Small camshaft that raises a record player's arm. One per player, 50,000 a year. Datum: on the shaft's axis, below the lifting rod; x along the shaft.

- Bearings: two plastic ribs, 1.6 mm thick, at x = -15.5 and 13.8, with slots 5.3 mm wide, open below. A plate closes them 2.52 mm under the axis.
- Rod: flat foot, 7 mm across, centred on x = 0. It rests 3.35 mm above the axis and must rise about 1.6 mm.
- The rod presses down with up to 1.5 N.
- Hand lever: a 3 mm steel rod across the shaft at x = 18. It swings from 58° on one side of upright to 12° on the other, where the arm must stay up unaided.
- A careless push on the lever at its stop puts about 60 N across the shaft at x = 18.

It slides in plastic slots and under a steel foot, so it is moulded in acetal, parted along the shaft.

The shaft is 5 mm across, with 0.3 mm of play in the slots. The lobe is a 3 mm wide finger with a round end of 1.5 mm radius, centred 3.5 mm from the axis. At 58° its top is 3.5 x cos 58° + 1.5 = 3.35 mm high, where the foot rests. At 12° it is 4.92 mm, a lift of 1.57. Because 12° lies past the highest point, the rod's push holds the lever on its stop.

The lobe points the same way as the lever, so the lever shows its position.

At x = 18 a hub 6.6 mm across and 6.2 long has a 2.94 mm cross hole that grips the lever. It starts 0.3 mm beyond the bearing rib. That short overhang keeps the 60 N push to about 60 x 4.2 = 252 N·mm, or 21 N/mm² in the shaft.

The part in CadQuery (millimetres):

```python
"""Cue cam. Shaft along x with the lobe at the origin; the lobe and the lever's socket point along z."""

import cadquery as cq

PIVOT = (89.5, 78)
CUE_X = 107.5
LEVER_D = 3
LOBE_R = 1.5
THROW = 3.5
CUE_BEARINGS = (74, 103.3)
CAM_D = 5

x = CUE_X - PIVOT[0]

shaft = (
    cq.Workplane("YZ", origin=(CUE_BEARINGS[0] - PIVOT[0] - 2, 0, 0))
    .circle(CAM_D / 2)
    .extrude(CUE_X - CUE_BEARINGS[0])
)
hub = cq.Workplane("YZ", origin=(x, 0, 0)).circle(3.3).extrude(6.2 / 2, both=True)
lobe = (
    cq.Workplane("YZ")
    .moveTo(-LOBE_R, 0)
    .lineTo(LOBE_R, 0)
    .lineTo(LOBE_R, THROW)
    .threePointArc((0, THROW + LOBE_R), (-LOBE_R, THROW))
    .close()
    .extrude(3 / 2, both=True)
)
socket = cq.Workplane("XY", origin=(x, 0, 0)).circle((LEVER_D - 0.06) / 2).extrude(CAM_D, both=True)

cam = shaft.union(hub).union(lobe).cut(socket)

result = cam
```
